Four uprights carry the top of a bed-straddling field robot above its wheels. Heights are from the leg's lower end.

- Stand on a lower rail at 0 and carry an upper rail at 480 mm. Both rails are 40 mm wide, and flat plates lie across the joints, flush on both.
- Take the plates' M8 screws at 20 and 60 mm from each end, in two rows 40 mm apart.
- Take a corner bracket on the inner face: two M8 at 420 mm, in the same rows.
- Let users clamp cables, straps and sensors at any height.
- Worst wheel load: 360 N upward, 100 mm outboard of the leg's middle, with 216 N sideways at the ground, 288 mm below the lower end.
- Outdoor use; 40 a year.

The side force matters most. From the ground to the bracket's screws is 288 + 420 = 708 mm, so the leg bends with 216 N x 0.708 m + 360 N x 0.1 m = 189 N m across its 40 mm width.

I take 40 x 80 T-slot profile in 6063 and saw it to 480 mm. Its two wide faces carry slots 40 mm apart, which are the rows that plates and bracket need, and a nut can sit at any height. No hole has to be drilled. A plain tube would need every hole placed in advance.

The profile is a light one with 1.6 mm skins. Counting only the skins of the two wide faces, the second moment is 2 x 63.6 x 1.6 x 19.2² = 75,000 mm⁴, and the stress is 50 MPa. The webs and slot walls add to that, so the light section is enough.

The part in CadQuery (millimetres):

```python
"""Leg."""

import cadquery as cq

PITCH = 40  # 40 series, slot 8
SLOT_8 = dict(mouth=8.2, lip=4.5, wide=21.6, upright=6.9, floor=9.4, deep=13, core=6.8, corner=2.5)
SKIN, CORNER_VOID, LIP_NOSE = 1.6, 6, 7  # the light series: its lips are hollowed behind a nose
LEG_L = 480

cells = 2
slot = SLOT_8

face, middles = PITCH / 2, [(k - (cells - 1) / 2) * PITCH for k in range(cells)]
mouth, wide, under = slot["mouth"] / 2, slot["wide"] / 2, face - slot["lip"]
flank = [
    (mouth, face + 1),
    (mouth, under),
    (LIP_NOSE, under),
    (LIP_NOSE, face - SKIN),
    (wide, face - SKIN),
    (wide, face - slot["upright"]),
    (slot["floor"] / 2, face - slot["deep"]),
]
grooves = [(y, turn) for y in middles for turn in (90, 270)] + [(middles[-1], 0), (middles[0], 180)]
neck = face - wide - SKIN
quarter = [(face - SKIN, neck), (slot["floor"] / 2 + slot["deep"] - neck, neck), (slot["floor"] / 2, slot["deep"])]  # the void between two cells
upper = quarter + [(-x, y) for x, y in quarter[::-1]]

bar = cq.Workplane("XY").rect(PITCH, PITCH * cells).extrude(LEG_L).edges("|Z").fillet(slot["corner"])

groove = cq.Workplane("XY").polyline(flank[::-1] + [(-x, y) for x, y in flank]).close().extrude(LEG_L)
for y, turn in grooves:
    bar = bar.cut(groove.rotate((0, 0, 0), (0, 0, 1), turn).translate((0, y, 0)))

cores = cq.Workplane("XY").pushPoints([(0, y) for y in middles]).circle(slot["core"] / 2).extrude(LEG_L)
between = cq.Workplane("XY").polyline(upper + [(-x, -y) for x, y in upper]).close().extrude(LEG_L)
corner_voids = (
    cq.Workplane("XY")
    .rarray(PITCH - 2 * SKIN - CORNER_VOID, PITCH * cells - 2 * SKIN - CORNER_VOID, 2, 2)
    .rect(CORNER_VOID, CORNER_VOID)
    .extrude(LEG_L)
    .edges("|Z")
    .fillet(1)
)

result = bar.cut(cores).cut(between).cut(corner_voids)
```
